We need the piece that passes a sliding sleeve's motion to both blades of a model helicopter's tail rotor. It turns with the tail shaft at 11,300 rpm. The brass sleeve is 4 mm outside, and its last 4.5 mm are free to carry the part. With the shaft's axis as datum and the blades' line as x, two short links hang on M2 pins parallel to x, 8.5 mm from the axis on opposite sides. Each pin's foot seats on a face 4.3 mm out along x that looks back towards the shaft; the two places are half a turn apart. The sleeve pushes or pulls with up to 24 N. A control lever passes 13.9 mm from the shaft's axis and must be cleared. Production is 800 a year.

At 11,300 rpm balance comes first, so the outline repeats exactly after half a turn: a centre body with two arms, like a squared-off S. It is a flat profile, milled from 6061 bar, with the pin threads made from its edges.

The arms are 3 mm thick, from 4.3 to 7.3 mm along the blades' line, so each pin's foot seats on the inner face and has 3 mm of thread. They end 10.6 mm to the side. Their rounded corners sweep a radius of about 12.5 mm, inside the lever at 13.9.

The part uses the sleeve's full 4.5 mm. That puts metal on both sides of the M2 threads and gives the bonded 4.03 mm bore an area of 56 mm², so 24 N loads the bond with only 0.4 MPa. Each arm bends under 12 N at 4.9 mm from its root, about 6 MPa.

The part in build123d (millimetres):

```python
"""Pitch yoke."""

from collections import namedtuple
from math import acos, sin, tan
from build123d import *

PZ = (0, 0, 1)
NZ = (0, 0, -1)
SIDES = (-1, 1)
PITCH = {1.6: 0.35, 2: 0.4, 2.5: 0.45, 3: 0.5}  # ISO metric coarse threads
LEAD = 0.3
BOND = 0.03
tail_grip_x = 4.3
tail_arm_r = 8.5
tail_arm_t = 3
yoke_t = 4.5
slider_d = 4


def outline(corners, plane=Plane.XY):
    """A flat face through corners (u, v), or (u, v, radius) where the corner is rounded."""
    points, turns = [Vector(c[0], c[1]) for c in corners], []
    for k, corner in enumerate(corners):
        here, radius = points[k], corner[2] if len(corner) > 2 else 0
        back, on = (points[k - 1] - here).normalized(), (points[(k + 1) % len(points)] - here).normalized()
        if radius:
            half = acos(back.dot(on)) / 2
            crown = here + (back + on).normalized() * (radius / sin(half) - radius)
            turns.append((here + back * (radius / tan(half)), crown, here + on * (radius / tan(half))))
        else:
            turns.append((here,))
    edges = []
    for turn, following in zip(turns, turns[1:] + turns[:1]):
        if len(turn) == 3:
            edges.append(Edge.make_three_point_arc(*turn))
        if (following[0] - turn[-1]).length > 1e-6:
            edges.append(Edge.make_line(turn[-1], following[0]))
    return plane * Face(Wire(edges))


def raise_z(face, z0, z1, mode=Mode.ADD):
    """Extrudes a sketch of the XY plane from z0 to z1."""
    extrude(Pos(0, 0, z0) * face, z1 - z0, dir=PZ, mode=mode)


Bore = namedtuple("Bore", "kind d at along depth blind mouth far_mouth", defaults=(0,))


def tapped(d, at, along, depth, blind=False):
    return Bore("tap", d, at, along, depth, blind, 0)


def reamed(d, at, along, depth, lead=LEAD, both_ends=False, blind=False):
    mouth = lead and d + 2 * lead
    return Bore("ream", d, at, along, depth, blind, mouth, mouth * both_ends)


def tap_drill(hole):
    """Diameter and full depth of the hole under a thread."""
    return hole.d - PITCH[hole.d], hole.depth + 2 * PITCH[hole.d] * hole.blind


def cut_holes(holes):
    for hole in holes:
        r, mouth, far = hole.d / 2, hole.mouth / 2, hole.far_mouth / 2
        section = [(0, 0), *([(mouth, 0), (r, mouth - r)] if mouth else [(r, 0)]), *([(r, hole.depth + r - far), (far, hole.depth)] if far else [(r, hole.depth)])]
        if hole.blind and hole.kind == "tap":
            core, depth = tap_drill(hole)
            section += [(core / 2, hole.depth), (core / 2, depth), (0, depth + 0.3 * core)]
        else:
            section.append((0, hole.depth + 0.3 * hole.d * hole.blind))
        add(Plane(hole.at, z_dir=hole.along) * Solid.revolve(outline(section, Plane.XZ), 360, Axis.Z), mode=Mode.SUBTRACT)


yoke_holes = [reamed(slider_d + BOND, (0, 0, yoke_t), NZ, yoke_t, 0.2), *[tapped(2, (s * (tail_grip_x + tail_arm_t), -s * tail_arm_r, yoke_t / 2), (-s, 0, 0), tail_arm_t) for s in SIDES]]

x, r = tail_grip_x, tail_arm_r
half = [(-2.6, -3.6, 2.5), (x, -3.6, 1.1), (x, -r - 2.1, 0.3), (x + tail_arm_t, -r - 2.1, 0.8), (x + tail_arm_t, -1.5, 3)]
with BuildPart() as yoke:
    raise_z(outline(half + [(-u, -v, radius) for u, v, radius in half]), 0, yoke_t)
    cut_holes(yoke_holes)

result = yoke.part
```
